A belt pulley drives the strain wave gearbox that tilts a robot's hand. This shaft carries the pulley and the gearbox's wave generator. Distances are from the generator hub's free face.

- Generator hub: 0 to 19 mm, bore 14 mm, 5 mm keyway.
- Two ball bearings, 12 x 28 x 8 mm, at 20 to 28 and 32 to 40 mm, with a spacer between their inner rings. Inner rings are about 17 mm across.
- Pulley hub: 40 to 55.2 mm, bore 12 mm, 4 mm keyway.
- Everything on the shaft must be held endwise without play, and come off again for service.
- Peak torque 5 N m, belt pull 340 N at 49 mm, up to 3,400 rpm.
- Grease on the generator's side, dry on the belt's.
- One per robot, 150 a year.

Two hubs and two bearings have to be clamped in a length of 55 mm. A 16 mm collar, 1 mm wide, stands between generator and bearings. An M4 screw in each end pulls its parts against that collar. The shaft stops 0.2 mm short of each hub's face, so the washers clamp the hubs and not the shaft. At the pulley this fails if both bearings are 0.12 mm narrow: the hub then sits 0.24 mm further in, and its washer meets the shaft first. Before the shaft is made, its pulley end must be cut back from 55 to 54.8 mm, which leaves a gap of 0.16 mm even then.

The generator's seat is 13.99 mm. From the collar to 39.5 mm the shaft is 12.01 mm, which grips the bearings' inner rings. The collar is smaller than those rings and so stays clear of the seals.

From 39.5 mm to its end the shaft is 11.99 mm, so that the pulley slides off for service; 12.01 mm would grip its 12 mm bore by 0.01 mm too. The step lies 0.5 mm inside the outer bearing, because each bearing may be 0.12 mm narrow and the pulley's hub must still press on the ring, not on the step.

The belt's 340 N acts 13 mm beyond the nearer bearing's middle. This bends the 12 mm section to about 26 MPa, and 5 N m adds 15 MPa of shear.

The shaft is turned from 42CrMo4, given keyseats 5 and 4 mm wide, and ground on its seats.

The model, in OpenSCAD:

```openscad
// Input shaft. Its z runs from the generator to the pulley; the generator hub's free face lies at z = 18.

$fn = 96;
eps = 0.01;

PRESS = 0.01;
EDGE = 0.5;
PITCH = 0.7;  // M4

// DIN 6885 A: wide, high, in_shaft
WAVE_KEY = [5, 5, 3];
CROSS_KEY = [4, 4, 2.5];

CROSS_BORE = 12;  // bearing 6001
FORK_GAP = 38;
FORK_OUT = 58;  // the outer bearing ends here, and the pulley's hub begins
CROSS_TO = 73;
CROSS_KEY_Z = 65.5;
CROSS_KEY_L = 14;
WAVE_L = 19;
WAVE_BORE = 14;
WAVE_KEY_L = 16;
A5_SPLINE_X = 18;
INPUT_COLLAR_D = 16;

WAVE_KEY_Z = WAVE_L / 2;
END_PLAY = 0.2;  // a shaft ends this far inside the hub that its washer clamps

start = A5_SPLINE_X + END_PLAY;
collar = A5_SPLINE_X + WAVE_L;
journal = CROSS_BORE + PRESS;
step = FORK_OUT - EDGE;
sliding = CROSS_BORE - PRESS;  // the pulley slides on, and its hub stays clear of the step
chamfer = 0.2;

// The turned piece; outer corners are chamfered.
module turned() {
    wave_r = (WAVE_BORE - PRESS) / 2;
    collar_r = INPUT_COLLAR_D / 2;
    rotate_extrude()
        polygon([
            [0, start],
            [wave_r - chamfer, start],
            [wave_r, start + chamfer],
            [wave_r, collar],
            [collar_r - chamfer, collar],
            [collar_r, collar + chamfer],
            [collar_r, FORK_GAP - chamfer],
            [collar_r - chamfer, FORK_GAP],
            [journal / 2, FORK_GAP],
            [journal / 2, step],
            [sliding / 2, step],
            [sliding / 2, CROSS_TO - chamfer],
            [sliding / 2 - chamfer, CROSS_TO],
            [0, CROSS_TO]
        ]);
}

module drill(diameter, depth) {
    translate([0, 0, -depth])
        cylinder(d = diameter, h = depth + eps);
}

module tap(size, depth) {
    drill(size, depth);
    drill(size - PITCH, depth + 2 * PITCH);
}

module key_shape(shaft, key, z, length) {
    wide = key[0];
    high = key[1];
    in_shaft = key[2];
    translate([shaft / 2 - in_shaft, 0, z])
        rotate([0, 90, 0])
            linear_extrude(high)
                hull()
                    for (side = [-1, 1])
                        translate([side * (length - wide) / 2, 0])
                            circle(d = wide);
}

difference() {
    turned();
    key_shape(WAVE_BORE, WAVE_KEY, A5_SPLINE_X + WAVE_KEY_Z, WAVE_KEY_L);
    key_shape(CROSS_BORE, CROSS_KEY, CROSS_KEY_Z, CROSS_KEY_L);
    translate([0, 0, start])
        rotate([180, 0, 0])
            tap(4, 10);
    translate([0, 0, CROSS_TO])
        tap(4, 10);
}
```
